Design the fixed vertical surface in the cross-shaped tail of a 26 g flapping robot that stands on its tail. Heights are from the floor, widths from the fuselage axis.

- The rudder hinges below it on tape at height 40 and needs a small gap. The tape covers the fin up to 44.
- The stabiliser, 1 mm thick, crosses it at right angles on the axis. Its own slot is open below and ends at 50.25.
- The fuselage, a 2 mm square tube, comes down on the axis and ends at 60.1.
- A cap on the tube straddles the top edge near the axis, with slots 1.2 mm wide that reach down to 62.5.
- A 0.8 mm carbon rod is glued along each half of the top edge, which may not stand above 66 with it.
- A tracking patch of 12 x 14 mm goes on one tip, clear of the tape.
- The transport case allows 165 mm of width.
- Air load about 12 Pa. Mass here upsets the balance. 20 a year.

At 12 Pa the load is tiny and mass decides, so the fin is 1 mm foam sheet. Laser cutting puts no force on it and needs no tool.

The span is 146 mm, 19 mm inside the case. The bottom edge lies at 40.4, half of a 0.8 mm hinge gap. The top edge is at 65.2 in the middle, so the 0.8 mm rod brings it to 66, and it sweeps back 6 mm to the tips. There the foam ends at 59.2, which leaves 15.2 mm above the tape for the 14 mm patch.

A slot 1.2 mm wide runs from 50.25 up to the tube's end and meets the stabiliser's slot, so the two sheets interlock at the same height. Above it the slot widens to 2.2 mm and takes the last 5.1 mm of the fuselage. Both widths leave 0.2 mm for glue.

The model, in OpenSCAD:

```openscad
// Fin. It lies flat: x runs along the span from the fuselage axis, y is the height above the floor, and z = 0 is the middle of the foam.

$fn = 96;

ROOT_CHORD = 89;
WING_TO_TAIL = 98.5;
FIN_SPAN = 146;
FIXED_CHORD = 26;
FLAP_CHORD = 40;
TAIL_TOP = FLAP_CHORD + FIXED_CHORD;
WING_BOTTOM = TAIL_TOP + WING_TO_TAIL;
WING_TOP = WING_BOTTOM + ROOT_CHORD;
FUSELAGE_LENGTH = 200;
FUSELAGE_SIDE = 2;
SLIP = 0.2;  // play of a bonded seat that is printed or laser-cut
CRANK_WIDTH = 3;
GEAR_GAP = 0.3;
RING_THICK = 3;
SQUARE_DEPTH = 2.1;
END_PLAY = 0.1;
SOCKET_WIDTH = 2.8;
SPAR = 1;  // D section
FOAM = 1;
SWEEP = 6;
HINGE_GAP = 0.8;
EDGE_ROD_D = 0.8;
FRONT_SPAR_Z = WING_TOP - SPAR / 2;
FRONT_PLATE_TOP = FRONT_SPAR_Z - SOCKET_WIDTH / 2;
CRANK_GEAR_TOP = FRONT_PLATE_TOP + GEAR_GAP + CRANK_WIDTH;
RING_FRAME_Z = CRANK_GEAR_TOP + GEAR_GAP;
FRONT_FRAME_Z = RING_FRAME_Z + RING_THICK;
FUSELAGE_Z = FRONT_FRAME_Z + SQUARE_DEPTH - 2 * END_PLAY - FUSELAGE_LENGTH;
FIXED_BOTTOM = FLAP_CHORD + HINGE_GAP / 2;
LAP_Z = (FIXED_BOTTOM + FUSELAGE_Z) / 2;
FUSELAGE_HOLE = FUSELAGE_SIDE + SLIP;
eps = 0.01;

module fixed_outline(span, lap_from, lap_to) {
    top = TAIL_TOP - EDGE_ROD_D;
    difference() {
        polygon([
            [-span / 2, FIXED_BOTTOM],
            [span / 2, FIXED_BOTTOM],
            [span / 2, top - SWEEP],
            [0, top],
            [-span / 2, top - SWEEP]
        ]);
        translate([-FUSELAGE_HOLE / 2, FUSELAGE_Z])
            square([FUSELAGE_HOLE, FIXED_CHORD]);
        translate([-(FOAM + SLIP) / 2, lap_from])
            square([FOAM + SLIP, lap_to - lap_from + eps]);
    }
}

thickness = FOAM;

linear_extrude(thickness, center = true)
    fixed_outline(FIN_SPAN, LAP_Z, FUSELAGE_Z);
```
